- The lid under a small servo; it also holds the control board and the lead's rubber grommet.
- Datum: centre of the underside, Z up, mm.
- Case above: seam at Z 7, section 40.2 × 20.2, with a lip 38.8 × 18.8 that hangs down to Z 6.3.
- Four 2 mm screws from below at (±17.6, ±7.6); heads 3.8 × 1.66, which must not stand proud.
- Board: underside Z 9.3, X -0.8 to 17.6, 17.4 wide. Foam pushes it down; only its long edges may be touched.
- Motor at X -10.1: a 5 mm tail ends at Z 2.2. If the motor's glue fails, it must not drop more than 0.5.
- Grommet in the +X end wall, centred at Z 4.8: neck 6.2 × 3.4, to be squeezed about 0.2 a side. The case closes the opening at Z 6.3.
- 0 to 60 °C, dust; 200,000 a year.

A shallow ABS tray does all this in a mould that opens straight, since the cable notch is open at the top. The floor and walls are 1.2 mm.

The corners are relieved 1.7 mm deep, so the 1.66 mm screw heads stay flush. The floor steps up behind them to keep its thickness, and posts round the screws carry the clamping force to the seam.

Four 1 mm ribs rise to Z 9.3 and reach 1.2 mm under the board's long edges, clear of the parts between them. A small ring, 0.7 mm high, stands 0.3 mm behind the motor's tail and limits its drop to that.

The notch is 5.8 mm wide and, once the case closes it, 3 mm high. That squeezes the grommet's neck by 0.2 mm a side. A stepped rim takes the case's lip with 0.1 mm a side, which locates the lid and hinders dust.

The model, in CadQuery:

```python
"""Bottom cover."""

import math
import cadquery as cq

CASE_L = 40.2
CASE_W = 20.2
CORNER_R = 1.5
LOWER_SEAM = 7
SEAM_BREAK = 0.1
WALL = 1.2
RIB = 1
DRAFT = 0.5
LIP_H = 0.7
LIP_INSET = 0.6
LEAD_IN, INSIDE_R = 0.3, 0.4
BOTTOM_R = 1.3
BOTTOM_DRAFT = 1.5
SCREW_X, SCREW_Y, SCREW_SEAT, RELIEF_R = 17.6, 7.6, 1.7, 2.4
CLEAR_D = 2.2
POST_R = 2.1
DECK_UNDER = 21.3
FAST = (20, 0.3, -0.3, 0.2)
FINAL = (22.5, 0.3, 0, 0.1)
STAGE_1 = (0.3, 10, 50, FAST)
STAGE_4 = (0.5, 10, 33, FINAL)


def centres(stage):
    module, pinion_teeth, wheel_teeth, form = stage
    return module * ((pinion_teeth + wheel_teeth) / 2 + form[1] + form[2])


OUTPUT_X = 9.8
MIDDLE_X = OUTPUT_X - centres(STAGE_4)
MOTOR_X = MIDDLE_X - centres(STAGE_1)
GAP = 0.3
MOTOR_L = 18
NOSE_D = 5
TAIL_L = 1.1
BOARD_W = 17.4
BOARD_Z = 9.3
BOARD_RIBS_X = (0.4, OUTPUT_X)
BOARD_RIB_Y = 7.5
LEAD_Z = 4.8
NOTCH = (5.8, 3)
CORNERS = [(sx * SCREW_X, sy * SCREW_Y) for sx in (1, -1) for sy in (1, -1)]
LIP_FOOT = LOWER_SEAM - LIP_H
MOTOR_BACK = DECK_UNDER - MOTOR_L


def level(z):
    return cq.Workplane("XY", origin=(0, 0, z))


def spread(height):
    """What the draft adds to each side over that height."""
    return height * math.tan(math.radians(DRAFT))


def outline(z, inset=0.0):
    """The case's section at height z, set in from its widest."""
    section = (
        cq.Sketch()
        .rect(CASE_L - 2 * inset, CASE_W - 2 * inset)
        .vertices()
        .fillet(max(CORNER_R - inset, 2 * INSIDE_R))
    )
    return level(z).placeSketch(section)


def corner_posts(z, radius=POST_R):
    """Four posts, round toward the inside, that run out into the corners."""
    reach = 2 * radius
    section = (
        cq.Sketch()
        .push([(x + math.copysign(reach, x), y + math.copysign(reach, y)) for x, y in CORNERS])
        .rect(2 * (reach + radius), 2 * (reach + radius))
        .reset()
        .vertices()
        .fillet(radius)
    )
    return level(z).placeSketch(section)


def board_ribs(z, reach=2 * RIB, margin=0.0):
    """Four ribs on the long walls that reach under the board's edges."""
    places = [(x, s * (BOARD_RIB_Y + reach / 2)) for x in BOARD_RIBS_X for s in (1, -1)]
    return level(z).pushPoints(places).rect(RIB + 2 * margin, reach + 2 * margin)


cover = (
    outline(LOWER_SEAM)
    .extrude(-LOWER_SEAM, taper=BOTTOM_DRAFT)
    .faces("<Z").edges().fillet(BOTTOM_R)
    .faces(">Z").edges().chamfer(SEAM_BREAK)
)

# Relieved corners for the screw heads
cover = cover.cut(corner_posts(0, RELIEF_R).extrude(SCREW_SEAT))

# Room, leaving screw posts and the ribs that bear on the board
room_h = LIP_FOOT - WALL
room = (
    outline(LIP_FOOT, WALL)
    .extrude(-room_h, taper=BOTTOM_DRAFT)
    .faces("<Z").edges().fillet(INSIDE_R)
    .cut(corner_posts(WALL, POST_R + spread(room_h)).extrude(room_h, taper=DRAFT))
    .cut(corner_posts(WALL, RELIEF_R + RIB).extrude(SCREW_SEAT))
    .cut(board_ribs(WALL, margin=spread(room_h)).extrude(room_h, taper=DRAFT))
)
cover = (
    cover.cut(room)
    .cut(outline(LIP_FOOT, LIP_INSET).extrude(LIP_H))
    .union(board_ribs(LIP_FOOT, BOARD_W / 2 - BOARD_RIB_Y).extrude(BOARD_Z - LIP_FOOT, taper=DRAFT))
)

# Ring behind the motor's tail, which keeps the motor in mesh should its glue let go
ring_h = MOTOR_BACK - TAIL_L - GAP - WALL
ring = level(WALL).center(MOTOR_X, 0).circle(NOSE_D / 2).extrude(ring_h, taper=DRAFT)
bore = (
    level(WALL + ring_h)
    .center(MOTOR_X, 0)
    .circle(NOSE_D / 2 - RIB + spread(ring_h))
    .extrude(-ring_h, taper=DRAFT)
)
ring_foot = cq.selectors.BoxSelector(
    (MOTOR_X - NOSE_D, -NOSE_D, WALL - 0.1),
    (MOTOR_X + NOSE_D, NOSE_D, WALL + 0.1),
    boundingbox=True,
)
cover = cover.union(ring).cut(bore).edges(ring_foot).fillet(LEAD_IN)

# Cable notch and screw holes
notch_h = LOWER_SEAM - (LEAD_Z - NOTCH[1] / 2)
notch = (
    level(LOWER_SEAM)
    .center(CASE_L / 2 - WALL, 0)
    .rect(2 * WALL + 2 * spread(notch_h), NOTCH[0] + 2 * spread(notch_h))
    .extrude(-notch_h, taper=DRAFT)
)
hole_h = LOWER_SEAM - SCREW_SEAT
holes = (
    level(LOWER_SEAM)
    .pushPoints(CORNERS)
    .circle(CLEAR_D / 2 + spread(hole_h))
    .extrude(-hole_h, taper=DRAFT)
)
cover = cover.cut(notch).cut(holes)

result = cover
```
